A full spool of welding wire, with its hub and cover, weighs about 17 kg and hangs from one side on a short axle. Design its support for a feeder that rolls over door sills; 200 a year. The feeder's floor is a 2 mm steel sheet. The axle lies 211 mm above it and has a round foot of 60 mm, which is drawn against an upright face by one M10 screw from behind. The spool's centre is 60 mm from that face. The floor has two 6.6 mm holes on the spool's side, 26 mm from the face and 35 mm to either side of the axle. The spool's cover has a radius of 168 mm, and hoses pass beneath it.

An overhung spool bends its support all the way down: 17 × 9.81 × 0.06 = 10 N m. A plain angle of 4 mm steel bears this if it is wide enough. At 120 mm wide, less the 11 mm axle hole, the stress is 10 000 / 291 = 34 MPa, and a jolt of three times the weight stays near 100 MPa.

The foot is turned toward the spool and is 90 mm long. The spool's centre, 60 mm out, thus lies above it, and the weight presses the foot down rather than pulling at its two M6 screws. It is also thin enough to leave 39 mm under the spool's cover for the hoses.

The upright ends 45 mm above the axle, so the axle's whole foot is backed. The part is laser-cut, folded once and powder-coated; screws hold it, so it can be changed without cutting welds.

The part in FreeCAD (millimetres):

```python
"""Spool stand. z = 0 is the ground under the feeder's castors; the top of the feeder's floor lies at z = 101.
The upright's face for the axle is at x = 74, and the axle's middle at y = 400, z = 312."""

import math
import FreeCAD as App
import Part
from FreeCAD import Vector

CLEAR = {2: 2.4, 2.5: 2.9, 3: 3.4, 4: 4.5, 5: 5.5, 6: 6.6, 8: 9, 10: 11}
SHEET = 2
FEEDER_CASTOR_HEIGHT = 99
FEEDER_Z = FEEDER_CASTOR_HEIGHT + SHEET
SPOOL_Y, SPOOL_Z, STAND_X, STAND_T = 400, 312, 78, 4  # the hub points toward -x


def both(size, middle=0):
    return middle - size / 2, middle + size / 2


def bent_section(y, t, start, corner, end):
    """Sheet of thickness t that lies to the left of a line through the corners, with an inside radius of 1.25 t in the bend.
    The line runs along +x, then up; each corner is (x, z)."""
    inner, outer = 1.25 * t, 2.25 * t
    cx, cz = corner[0] - outer, corner[1] + outer  # middle of the bend
    d = math.sqrt(0.5)

    def at(x, z):
        return Vector(x, y, z)

    edges = [
        Part.LineSegment(at(*start), at(cx, corner[1])),
        Part.Arc(at(cx, corner[1]), at(cx + outer * d, cz - outer * d), at(corner[0], cz)),
        Part.LineSegment(at(corner[0], cz), at(*end)),
        Part.LineSegment(at(*end), at(end[0] - t, end[1])),
        Part.LineSegment(at(end[0] - t, end[1]), at(cx + inner, cz)),
        Part.Arc(at(cx + inner, cz), at(cx + inner * d, cz - inner * d), at(cx, cz - inner)),
        Part.LineSegment(at(cx, cz - inner), at(start[0], start[1] + t)),
        Part.LineSegment(at(start[0], start[1] + t), at(*start)),
    ]
    return Part.Face(Part.Wire([e.toShape() for e in edges]))


STAND_SCREWS = [Vector(STAND_X - 30, y, FEEDER_Z + STAND_T) for y in both(70, SPOOL_Y)]
HUB_AT = Vector(STAND_X - STAND_T, SPOOL_Y, SPOOL_Z)


def make_spool_stand():
    section = bent_section(SPOOL_Y - 60, STAND_T, (STAND_X - 90, FEEDER_Z), (STAND_X, FEEDER_Z), (STAND_X, SPOOL_Z + 45))
    stand = section.extrude(Vector(0, 120, 0))
    for p in STAND_SCREWS:
        stand = stand.cut(Part.makeCylinder(CLEAR[6] / 2, 5, p, Vector(0, 0, -1)))
    return stand.cut(Part.makeCylinder(CLEAR[10] / 2, 5, HUB_AT, Vector(1, 0, 0)))


result = make_spool_stand()
Part.show(result)
```
